Design the upper shell of a bench magnetic stirrer (20,000 a year, wiped with 70% ethanol, exposed to drips), with x from its centreline, y from its front and z from its lower rim. A 70 mm beaker weighing up to 5 N stands over a magnet rotor about (0, 72.5), top at z 31, sweeping 18 mm radius; 2.9 mm tapping screws at (±38, 27) and (±38, 100.5) enter from a plate at z 8 up to z 16.4, and a plug with an 11.5 mm grip meets a socket at (0, 109.5, 16.6). The socket, top at z 21.1, sits in an open-topped slot in the inner wall, y 107.2 to 109, of a 15 mm wide porch on the base; the shell must close that slot above it. At (0, 16.8, 14.4), on an axis leaning 28 degrees forward, sit an M7 potentiometer 9.5 mm wide and a 28.4 mm knob, skirt 3 mm off the panel, whose 50 degree lug, from 9 mm radius outward, must stop after 270 degrees against 0.6 N m; a 0.2 mm label lies left of it, and a 2.2 mm sleeved lead must stay off the rotor.

Ethanol and drips point to polypropylene, moulded in one piece with 2 mm walls. The closed platform has its underside at z 32.5, 1.5 mm above the magnets. A guard ring of 19.5 mm inner radius and six spokes stiffen it, and a keyhole rib on one spoke grips the lead.

Under the knob, a collar and a 1.5 mm dam lead liquid round the shaft hole. The stop spans 40 degrees, which with the 50 degree lug leaves 270. It rises 6.2 mm, overlapping the lug by 3.2 mm, and is cored from below. Two cheeks keep the potentiometer from turning.

The screw bosses are 5.8 mm across, tied to the side walls, with a shallow moat at each root against sink marks. A 12 mm plug door under a lipped hood runs down to the rim, so it needs no slide. The collar's front does, because the panel leans.

The part in CadQuery (millimetres):

```python
"""Housing."""

from math import cos, radians, sin, tan
import cadquery as cq

WIDTH, DEPTH, HEIGHT = 95, 115, 34.5
WALL = 2
DRAFT = 1
PLAY = 0.2
LEAD_IN = 0.4
BODY_DEPTH, BODY_DRAFT, EDGE_R = 110, 2, 0.6
FRONT_H, PANEL_ANGLE, PANEL_FLAT = 5.5, 28, 35
CREST, CREST_R = (46, 26.5), 2.5
TROUGH, TROUGH_R = (57.5, 14.5), 7
DECK_MID, DECK_END = (81, 18.5), (BODY_DEPTH, 19.8)
PLATFORM_Y, PLATFORM_DRAFT, PLATFORM_EDGE_R, BLEND_R = 72.5, 3, 0.7, 0.5
PLATFORM_R = DEPTH - PLATFORM_Y  # at the rim, where it bulges through the rear wall
SCALLOP_Y, SCALLOP_R = 13, 18
KNOB_UP, KNOB_R = 19, 14.2
COLLAR_H, COLLAR_BLEND, COLLAR_EDGE_R = 2.5, 1.5, 0.3
COLLAR_IN_R, FLANK_ANGLE = 13.2, PANEL_ANGLE + 2  # flanks under the knob lean past the mould's pull
MARK_ANGLE, MARK_FROM, MARK_TO, MARK_R, MARK_H = 112.5, 17.6, 20.6, 0.7, 0.35
DAM_R, DAM_T, DAM_H = 8.5, 0.6, 1.5  # ring that leads liquid in the collar round the bush
STOP_IN_R, STOP_OUT_R, STOP_H, STOP_ARC = 9, 9.8, 6.2, 40
STOP_CORE_W, STOP_CORE_T, STOP_CORE_Y, STOP_CORE_Z = 4, 2, 7.8, 9.5  # pocket that cores out the stop
FIELD_LEFT, FIELD_FROM, FIELD_TO, FIELD_R = -44.7, 18, 34.5, 1.5
FIELD_CLEAR_R = 16.5  # the field ends concentric with the knob
RECESS = 0.3
KNOB_DRAFT = 3
POT_W = 9.5
POT_H = 7
BUSH_D = 7
CHEEK_T, CHEEK_Y, CHEEK_Z = 1, 18, 9.5  # two cheeks under the panel keep its body from turning
CEILING = HEIGHT - WALL
GUARD_R, GUARD_T, GUARD_Z, GUARD_DRAFT, SPOKES, SPOKE_H = 19.5, 1.3, 13, 0.7, 6, 6
HOLDER_Z = 16
HOLDER = (  # the lead passes along x
    cq.Location((0, PLATFORM_Y, HOLDER_Z))
    * cq.Location((0, 0, 0), (0, 0, 1), -30)
    * cq.Location((0, -35, 0))
)
HOLDER_W, KEYHOLE_D, THROAT_W, THROAT_L = 11, 2, 1.6, 2.5  # grips a sleeve of 2.2
CASE_X, CASE_YS = 38, (27, 100.5)
CASE_SCREWS = [(x, y) for y in CASE_YS for x in (-CASE_X, CASE_X)]
CASE_SCREW_D = 2.9
BOSS_D = 5.8
PILOT, BOSS_DEPTH = 0.8, 10  # pilot holes are this share of a screw's diameter
MOAT_D, MOAT_DEPTH = 8.6, 0.5  # round each boss's root, against sinks in the skin
BOSS_TIES = [(side * (WIDTH / 2 + CASE_X) / 2, y) for y in CASE_YS for side in (-1, 1)]
PLATE_Z = 5
PLATE_T = 3
PLATE_TOP = PLATE_Z + PLATE_T
BOARD_T = 1.6
BOARD_Z = 8.5
BOARD_TOP = BOARD_Z + BOARD_T
SOCKET_H = 11
SOCKET_GAP = 0.5
SOCKET_Z = BOARD_TOP + 6.5
DOOR_R, LIP, HOOD_R = 6, 1.2, 8.5
PORCH_W = 15
PORCH_T = 1.8
PORCH_Y = 109
PANEL = cq.Plane(  # origin on the knob's axis
    origin=(0, KNOB_UP * cos(radians(PANEL_ANGLE)), FRONT_H + KNOB_UP * sin(radians(PANEL_ANGLE))),
    xDir=(1, 0, 0),
    normal=(0, -sin(radians(PANEL_ANGLE)), cos(radians(PANEL_ANGLE))),
)


def slope(height, angle=DRAFT):
    return height * tan(radians(angle))


def cone(r_bottom, r_top, height, at=(0, 0, 0)):
    return cq.Workplane(obj=cq.Solid.makeCone(r_bottom, r_top, height, cq.Vector(*at)))


def rib(width, depth, start, end, draft):
    """A block between two heights that widens upward; its size holds at the start."""
    lean = slope(end - start, draft)
    return (
        cq.Workplane("XY", origin=(0, 0, start))
        .rect(width, depth)
        .workplane(offset=end - start)
        .rect(width + 2 * lean, depth + 2 * lean)
        .loft()
    )


def round_corner(sketch, corner, r):
    nearest = cq.selectors.NearestToPointSelector((*corner, 0))
    return sketch.reset().vertices(nearest).fillet(r).reset()


def bead(start, end, r):
    """A round-ended rib between two points."""
    start, end = cq.Vector(*start), cq.Vector(*end)
    run = end - start
    body = cq.Solid.makeCylinder(r, run.Length + 2 * r, start - run.normalized() * r, run)
    return cq.Workplane(obj=body).edges("%CIRCLE").fillet(0.9 * r)


def cored_hole(d, depth):
    """A drafted hole with a lead-in, from its mouth at the origin up; d holds at half depth."""
    r, lean = d / 2, slope(depth / 2, DRAFT / 2)
    return cone(r + lean, r - lean, depth).union(cone(r + LEAD_IN, r - LEAD_IN, 2 * LEAD_IN))


def label_field():
    return (
        cq.Sketch()
        .push([(FIELD_LEFT / 2, (FIELD_FROM + FIELD_TO) / 2 - KNOB_UP)])
        .rect(-FIELD_LEFT, FIELD_TO - FIELD_FROM)
        .reset()
        .circle(FIELD_CLEAR_R, mode="s")
        .reset()
        .vertices("not <X")
        .fillet(FIELD_R / 3)
        .reset()
        .vertices("<X")
        .fillet(FIELD_R)
        .reset()
    )


def wedge(inset):
    """Panel, crest, trough and rear deck between four drafted walls."""
    flat_end = (PANEL_FLAT * cos(radians(PANEL_ANGLE)), FRONT_H + PANEL_FLAT * sin(radians(PANEL_ANGLE)))
    outline = (
        cq.Workplane("XY")
        .moveTo(0, FRONT_H)
        .lineTo(*flat_end)
        .tangentArcPoint(CREST, relative=False)
        .lineTo(*TROUGH)
        .threePointArc(DECK_MID, DECK_END)
        .lineTo(BODY_DEPTH, -2 * WALL)
        .lineTo(0, -2 * WALL)
        .close()
    )
    side = cq.Sketch().face(outline.val())
    for corner, r in ((CREST, CREST_R), (TROUGH, TROUGH_R)):
        side = round_corner(side, corner, r)
    if inset:
        side = cq.Sketch().face(side.wires().val().offset2D(-inset)[0])
    walls = (
        cq.Workplane("XY", origin=(0, BODY_DEPTH / 2, 0))
        .rect(WIDTH - 2 * inset, BODY_DEPTH - 2 * inset)
        .extrude(HEIGHT, taper=BODY_DRAFT)
    )
    return (
        cq.Workplane("YZ", origin=(-WIDTH, 0, 0))
        .placeSketch(side)
        .extrude(2 * WIDTH)
        .intersect(walls)
        .edges()
        .filter(lambda e: 1 <= e.Center().z <= HEIGHT)
        .fillet(EDGE_R - inset / 10)
    )


def platform(inset):
    height, r, scallop = HEIGHT - inset, PLATFORM_R - inset, SCALLOP_R + inset
    return (
        cone(r, r - slope(height, PLATFORM_DRAFT), height)
        .rotate((0, 0, 0), (0, 0, 1), -90)
        .translate((0, PLATFORM_Y, 0))
        .cut(cone(scallop, scallop + slope(height, PLATFORM_DRAFT), height, (0, SCALLOP_Y, 0)))
        .edges(">Z")
        .fillet(PLATFORM_EDGE_R)
    )


def hull(inset):
    """The housing as a solid (inset 0), or the room inside it (inset WALL)."""
    body, drum = wedge(inset), platform(inset)
    solid = body.union(drum)
    if not inset:
        # blend only where the platform meets the wedge
        own_edges = cq.Compound.makeCompound(body.edges().vals() + drum.edges().vals())

        def is_joint(edge):
            middle = cq.Vertex.makeVertex(*edge.positionAt(0.5).toTuple())
            return edge.Center().z > 1 and middle.distance(own_edges) > 0.001

        solid = solid.edges().filter(is_joint).fillet(BLEND_R)
    return solid


def collar():
    """Ring under the knob, the dam inside it, and the stop for the knob's lug."""
    foot = KNOB_R + 2
    inner_foot = (COLLAR_IN_R - slope(COLLAR_H + 1, FLANK_ANGLE), -1)
    section = cq.Sketch().polygon([
        inner_foot, (foot, -1), (foot, 0), (KNOB_R + slope(COLLAR_H, KNOB_DRAFT), 0),
        (KNOB_R, COLLAR_H), (COLLAR_IN_R, COLLAR_H), inner_foot,
    ])
    section = round_corner(section, (KNOB_R, 0), COLLAR_BLEND)
    section = round_corner(section, (KNOB_R, COLLAR_H), COLLAR_EDGE_R)
    ring = cq.Workplane("YZ").placeSketch(section).revolve(360, (0, 0, 0), (0, 1, 0))
    flank = slope(DAM_H + 1, FLANK_ANGLE)
    dam = (
        cq.Workplane("YZ")
        .polyline([(DAM_R - flank, -1), (DAM_R + DAM_T + flank, -1), (DAM_R + DAM_T, DAM_H), (DAM_R, DAM_H)])
        .close()
        .revolve(360, (0, 0, 0), (0, 1, 0))
    )
    stop = (
        cq.Workplane("YZ")
        .polyline([(STOP_IN_R, 0), (STOP_OUT_R + slope(STOP_H, FLANK_ANGLE), 0), (STOP_OUT_R, STOP_H), (STOP_IN_R, STOP_H)])
        .close()
        .revolve(STOP_ARC, (0, 0, 0), (0, 1, 0))
        .rotate((0, 0, 0), (0, 0, 1), 180 - STOP_ARC / 2)
    )
    return ring.union(dam).union(stop)


def arch(r, y, depth):
    """A doorway about the socket's axis, from y inward; it runs down to the rim, so that it needs no slide."""
    foot = r + slope(SOCKET_Z)
    lean = radians(DRAFT / 2)
    doorway = (
        cq.Workplane(cq.Plane(origin=(0, y, 0), xDir=(1, 0, 0), normal=(0, -cos(lean), -sin(lean))))
        .moveTo(-r, SOCKET_Z)
        .lineTo(-foot, 0)
        .lineTo(foot, 0)
        .lineTo(r, SOCKET_Z)
        .threePointArc((0, SOCKET_Z + r), (-r, SOCKET_Z))
        .close()
    )
    face = cq.Face.makeFromWires(doorway.val())
    return cq.Workplane(obj=cq.Solid.extrudeLinear(face, cq.Vector(0, -depth, 0)))


def plug_door():
    """Opening for the DC plug; it widens behind the drip lip."""
    return arch(DOOR_R, DEPTH + WALL, 2 * WALL).union(arch(DOOR_R + LIP, DEPTH - LIP, 2 * WALL))


def rotor_guard():
    middle, end = GUARD_R + GUARD_T / 2, PLATFORM_R - WALL
    lean = slope(CEILING - GUARD_Z, GUARD_DRAFT)
    guard = (
        cq.Workplane("XZ")
        .polyline([
            (GUARD_R, CEILING), (GUARD_R + GUARD_T, CEILING),
            (GUARD_R + GUARD_T - lean, GUARD_Z), (GUARD_R + lean, GUARD_Z),
        ])
        .close()
        .revolve(360, (0, 0, 0), (0, 1, 0))
    )
    spoke = rib(end - middle, GUARD_T, CEILING, CEILING - SPOKE_H, GUARD_DRAFT).translate(((middle + end) / 2, 0, 0))
    for i in range(SPOKES):
        guard = guard.union(spoke.rotate((0, 0, 0), (0, 0, 1), i * 360 / SPOKES))
    return guard


def lead_holder():
    """Rib with a keyhole: the sleeved lead is pressed in past the throat."""
    root = CEILING - HOLDER_Z
    mouth = KEYHOLE_D / 2 + LEAD_IN
    neck = mouth - slope(THROAT_W, 30)
    across = cq.Workplane("YZ", origin=(-WALL, 0, 0))
    keyhole = across.circle(KEYHOLE_D / 2).extrude(2 * WALL)
    throat = (
        cq.Workplane("YZ", origin=(-WALL, 0, 0))
        .moveTo(0, -THROAT_L / 2)
        .rect(THROAT_W, THROAT_L)
        .extrude(2 * WALL)
    )
    funnel = (
        cq.Workplane("YZ", origin=(-WALL, 0, 0))
        .polyline([
            (-mouth, -THROAT_L), (mouth, -THROAT_L),
            (neck, THROAT_W - THROAT_L), (-neck, THROAT_W - THROAT_L),
        ])
        .close()
        .extrude(2 * WALL)
    )
    return rib(GUARD_T, HOLDER_W, root, -THROAT_L, GUARD_DRAFT).cut(keyhole.union(throat).union(funnel))


pilot = cored_hole(PILOT * CASE_SCREW_D, BOSS_DEPTH)

moats = cq.Workplane("XY")
for x, y in CASE_SCREWS:
    moats = moats.union(cone(MOAT_D / 2 + slope(HEIGHT, DRAFT / 2), MOAT_D / 2, HEIGHT, (x, y, 0)))
moats = wedge(WALL - MOAT_DEPTH).intersect(moats)

inside = cq.Workplane("XY")
tie = rib(WIDTH / 2 - CASE_X, WALL / 2, PLATE_TOP + 1, PLATE_TOP + 1 + HEIGHT / 2, DRAFT / 2)
for x, y in BOSS_TIES:
    inside = inside.union(tie.translate((x, y, 0)))
for x, y in CASE_SCREWS:
    inside = inside.union(
        cone(BOSS_D / 2, BOSS_D / 2 + slope(HEIGHT / 2, DRAFT / 2), HEIGHT / 2, (x, y, PLATE_TOP))
    )
cheek = rib(CHEEK_T, POT_W - 1, CHEEK_Z, CHEEK_Z + POT_H, DRAFT / 2)
for side in (-1, 1):
    inside = inside.union(cheek.translate((side * (POT_W + 2 * PLAY + CHEEK_T) / 2, CHEEK_Y, 0)))
baffle_z = BOARD_TOP + SOCKET_H + SOCKET_GAP
baffle = rib(PORCH_W, WALL / 2, baffle_z, baffle_z + HEIGHT / 2, DRAFT / 2)  # closes the porch above the socket
inside = (
    inside.union(baffle.translate((0, PORCH_Y - PORCH_T - 1, 0)))
    .union(rotor_guard().translate((0, PLATFORM_Y, 0)))
    .union(cq.Workplane(obj=lead_holder().val().moved(HOLDER)))
)

housing = (
    hull(0)
    .union(arch(HOOD_R, DEPTH, WALL + LIP / 2))
    .cut(hull(WALL).union(moats).cut(inside))
    .cut(plug_door())
)
for x, y in CASE_SCREWS:
    housing = housing.cut(pilot.translate((x, y, PLATE_TOP)))

field = label_field().faces().val().moved(cq.Location(PANEL))
recess = cq.Solid.extrudeLinear(field, cq.Vector(0, 0, -RECESS / PANEL.zDir.z))
housing = housing.cut(cq.Workplane(obj=recess))

mark = bead((0, MARK_FROM, MARK_H - MARK_R), (0, MARK_TO, MARK_H - MARK_R), MARK_R)
ring = collar()
for angle in (MARK_ANGLE, -MARK_ANGLE):
    ring = ring.union(mark.rotate((0, 0, 0), (0, 0, 1), angle))
bush_hole = cq.Workplane(PANEL).circle((BUSH_D + PLAY) / 2).extrude(-2 * WALL)
stop_core = (
    cq.Workplane("XY", origin=(0, STOP_CORE_Y, 0))
    .slot2D(STOP_CORE_W, STOP_CORE_T)
    .extrude(STOP_CORE_Z, taper=DRAFT)
)
housing = (
    housing.union(cq.Workplane(obj=ring.val().moved(cq.Location(PANEL))))
    .cut(bush_hole)
    .cut(stop_core)
)

result = housing
```
